The palm carries a wooden pincer and the syringe that works it. Datum: elbow axis, x negative toward the fingertips, y from the middle.

- Forearm plates: inner faces y ±12.5, 3 thick, slots 17 long centred at x = -101.
- Finger pivots at (-186, ±44): staples with 3 x 3 legs, the second leg at (-170, ±44).
- Fingers, about 20 wide, lie on top and run from pivot to about (-240, ±61). They swing 21° out and 4° in, and should not droop.
- A 14 mm barrel lies lengthwise above the tail, its flange at x = -94, the rim touching the palm. It must be held down.
- Stop lugs, tabs 7 x 3 along x, at (-100.9, ±8) and (-135.5, 0). The last takes 40 N.
- Load at the tips: 0.5 N down.
- 2,000 a year.

Everything on the palm lies in layers, so it is one flat 3 mm MDF plate, laser-cut: a narrow tail between the forearm's plates and a broad front for the fingers.

The tail is 25 mm wide, with tabs through the plates. At x = -88, just before the flange, two notches leave 14 mm of wood, the barrel's own width. A cable tie round both holds the flange's rim down.

At x = -134 the plate widens to 104 mm, which puts 8 mm of wood outside the pivots' centres. From each front corner a horn runs on under the finger to x = -222, 36 mm ahead of the pivot, and props it against drooping. Between the horns the front edge is notched 40 mm wide.

A staple's pivot leg gets an easy 3.2 mm hole and stays dry; its other leg is a push fit, for glue. The 40 N on the end of the last lug's tab, 3 x 3 mm, is 4.4 MPa.

CAD program (CadQuery, mm):

```python
"""Palm."""

import cadquery as cq

T = 3
GRIP = 0.08  # a fixed slot is this much shorter than its tab, whose round corners lead in
GLUE_GAP = 0.2  # and this much wider than the board, for a thick sheet and a drop of wood glue
END_PLAY = 0.4  # along a barrel
BARREL_D = 14
BARREL_L = 62
FLANGE_T = 1.5
THUMB_X = 79.5
TIE_W = 2.5
LUG_L = 10
LUG_Y = 8
FLANGE_BACK = BARREL_L + FLANGE_T + END_PLAY
FORE_IN = 12.5
SHORT_TAB = 17
CROSS_PEG = (-30.5, 9)
PALM_TAB = (-101, 1)
PALM_HALF, PALM_FRONT, PALM_REAR, PALM_R, PALM_TAIL = 52, -195, -134, 28, -80
PALM_HORN = [(-191, PALM_HALF, 10), (-219, 61, 5), (-223, 49, 5), (PALM_FRONT, 39, 3)]  # under the finger
NOTCH_HALF, NOTCH_X = 20, -171
FINGER_PIVOT = (-186, 44)
STAPLE_PITCH = 16
PINCER_OUT, PINCER_RANGE = 7, (-2.4, 12)
PINCER_RAM_X = CROSS_PEG[0] - T / 2
BARREL_TIE_X = -88  # a tie holds the flange's rim down on the palm
PINCER_DISC_X = PINCER_RAM_X - THUMB_X - PINCER_OUT
PALM_LUGS = [*((PINCER_RAM_X - FLANGE_BACK - LUG_L / 2, y) for y in (-LUG_Y, LUG_Y)), (PINCER_DISC_X - PINCER_RANGE[1] - LUG_L / 2, 0)]


def outline(corners):
    """A board through corners (x, y) or (x, y, radius), listed anticlockwise."""
    board = cq.Workplane("XY").polyline([c[:2] for c in corners]).close().extrude(T / 2, both=True)
    for x, y, radius in (c for c in corners if len(c) == 3):
        board = board.edges("|Z").edges(cq.selectors.NearestToPointSelector((x, y, 0))).fillet(radius)
    return board


def both_sides(corners):
    """The corners of one half, followed by their mirror images in the x axis."""
    return corners + [(c[0], -c[1], *c[2:]) for c in reversed(corners)]


def slots(points, length, fit=(-GRIP, GLUE_GAP)):
    """Cutters for tab slots at the points; the fit is along the tab and across it."""
    return cq.Workplane("XY").pushPoints(points).rect(length + fit[0], T + fit[1]).extrude(T, both=True)


# For each staple: an easy hole for the pivot leg, and a slot for the leg that is glued
pivot_legs = [(FINGER_PIVOT[0], y) for y in (-FINGER_PIVOT[1], FINGER_PIVOT[1])]
glued_legs = [(x + STAPLE_PITCH, y) for x, y in pivot_legs]

tab = (
    cq.Workplane("XY")
    .center(PALM_TAB[0], 0)
    .rect(SHORT_TAB, 2 * (FORE_IN + T))
    .extrude(T / 2, both=True)
    .edges("|Z")
    .fillet(0.5)
)
ties = (
    cq.Workplane("XY")
    .pushPoints([(BARREL_TIE_X, -FORE_IN), (BARREL_TIE_X, FORE_IN)])
    .rect(TIE_W + 1, 2 * FORE_IN - BARREL_D)
    .extrude(T, both=True)
)

palm = (
    outline(both_sides([(PALM_TAIL, FORE_IN, 2), (PALM_REAR, FORE_IN, 2), (PALM_REAR, PALM_HALF, PALM_R), *PALM_HORN,
                        (PALM_FRONT, NOTCH_HALF, 8), (NOTCH_X, NOTCH_HALF, 4)]))
    .union(tab)
    .cut(slots(pivot_legs, T, (GLUE_GAP, GLUE_GAP)))
    .cut(slots(glued_legs, T))
    .cut(slots(PALM_LUGS, LUG_L - T))
    .cut(ties)
)

result = palm
```
